Please design the top plate of a spraying drone's body; 200 a year. Datum: body centre, six arms at 0°, 60° and so on from +x.

- On each arm, two clamps under the plate, at radii 105 and 156, have M3 threads 12 mm either side of the arm's axis and an M4 thread on it. Their bolts, with 5.5 mm heads, go in from above at ±21.5.
- M3 posts: (±76, ±44), (±27, ±130). Cover screws, 2.9 mm: (±114, ±100), (±38, ±156).
- Covers and canopy share the plate's edge: a 72 mm flat across each arm at radius 166, joined by straight lines, with corners at (±132, ±68).
- From above, a hand must reach a 48 x 72 controller at the centre and, on each arm, a plug and a 33 mm bung, 6 thick, which lifts out at radius 83 to 89.
- Modules of 41 x 51 lie on top at (0, ±110).

An arm loads its outer clamp with up to 1.2 kN, shared with a plate below. Spray and dust get in when the canopy is off.

The plate has to tie twelve clamps together and still leave the middle open to a hand. It is flat, so I rout and drill it from 2 mm phenolic laminate. That needs no tool at 200 a year, and bare laminate does not corrode.

The opening is a hexagon, 144 across its flats, with the flats facing the arms. It leaves a continuous ring, which carries the clamps and both modules. On each arm a bay, 36 wide, runs out to radius 94. It lets the 33 mm bung through and keeps 8.8 mm of laminate before the M4 hole at 105. All corners of the opening have a radius of 6, for the cutter and against cracks.

Screws that hold the plate get clearance holes of 3.4 and 4.5 mm. The clamp bolts get 6.5 mm, so their heads pass through: the plate can be laid on first, and the clamps tightened afterwards.

CAD program (CadQuery, mm):

```python
"""Upper plate."""

from math import cos, radians, sin
import cadquery as cq

ARM_ANGLES = range(0, 360, 60)
PLATE = 2
FACET_R, FACET_HALF, NOTCH = 166, 36, (132, 68)
CLAMP_RS = (105, 156)
CLAMP_BOLT = 21.5
CAP_SCREW = 12
BOLT_WAY = 6.5
STANDOFFS = [(sx * x, sy * y) for x, y in ((76, 44), (27, 130)) for sx in (1, -1) for sy in (1, -1)]
HATCH_R, PLUG_BAY = 72, (94, 36)  # opening of the upper plate, with a bay over each motor plug
SIDE_BOSS, END_BOSS = (114, 100), (38, 156)
CLEAR = {3: 3.4, 4: 4.5, 5: 5.5, 6: 6.6}


def polar(r, angle, across=0):
    a = radians(angle)
    return (r * cos(a) - across * sin(a), r * sin(a) + across * cos(a))


HALF_OUTLINE = [polar(FACET_R, -60, -FACET_HALF), polar(FACET_R, -60, FACET_HALF), (NOTCH[0], -NOTCH[1]), (FACET_R, -FACET_HALF)]
HALF_OUTLINE += [(x, -y) for x, y in reversed(HALF_OUTLINE)]
OUTLINE = HALF_OUTLINE + [(-x, y) for x, y in reversed(HALF_OUTLINE)]

CANOPY_SCREWS = [polar(CLAMP_RS[1], a) for a in ARM_ANGLES]
CLAMP_HOLES = [polar(r, a, side * CLAMP_BOLT) for a in ARM_ANGLES for r in CLAMP_RS for side in (1, -1)]
CAP_HOLES = [polar(r, a, side * CAP_SCREW) for a in ARM_ANGLES for r in CLAMP_RS for side in (1, -1)]
COVER_HOLES = [(sx * x, sy * y) for x, y in (SIDE_BOSS, END_BOSS) for sx in (1, -1) for sy in (1, -1)]
LOCK_HOLES = [polar(CLAMP_RS[0], a) for a in ARM_ANGLES]
UPPER_HOLES = {CLEAR[3]: CAP_HOLES + COVER_HOLES + STANDOFFS, CLEAR[4]: LOCK_HOLES + CANOPY_SCREWS}


def centre_plate(drilled):
    plate = cq.Workplane("XY").polyline(OUTLINE).close().extrude(PLATE)
    for d, points in drilled.items():
        plate = plate.pushPoints(points).circle(d / 2).cutThruAll()
    return plate


# hexagon with a bay through the middle of each side
bay_reach, bay_half = PLUG_BAY[0], PLUG_BAY[1] / 2
hatch_outline = []
for a in ARM_ANGLES:
    hatch_outline += [
        polar(HATCH_R, a, -bay_half),
        polar(bay_reach, a, -bay_half),
        polar(bay_reach, a, bay_half),
        polar(HATCH_R, a, bay_half),
        polar(HATCH_R / cos(radians(30)), a + 30),
    ]
hatch = cq.Workplane("XY").polyline(hatch_outline).close().extrude(PLATE).edges("|Z").fillet(6)

result = (
    centre_plate(UPPER_HOLES)
    .pushPoints(CLAMP_HOLES).circle(BOLT_WAY / 2).cutThruAll()  # the clamp bolts go in through the plate
    .cut(hatch)
)
```
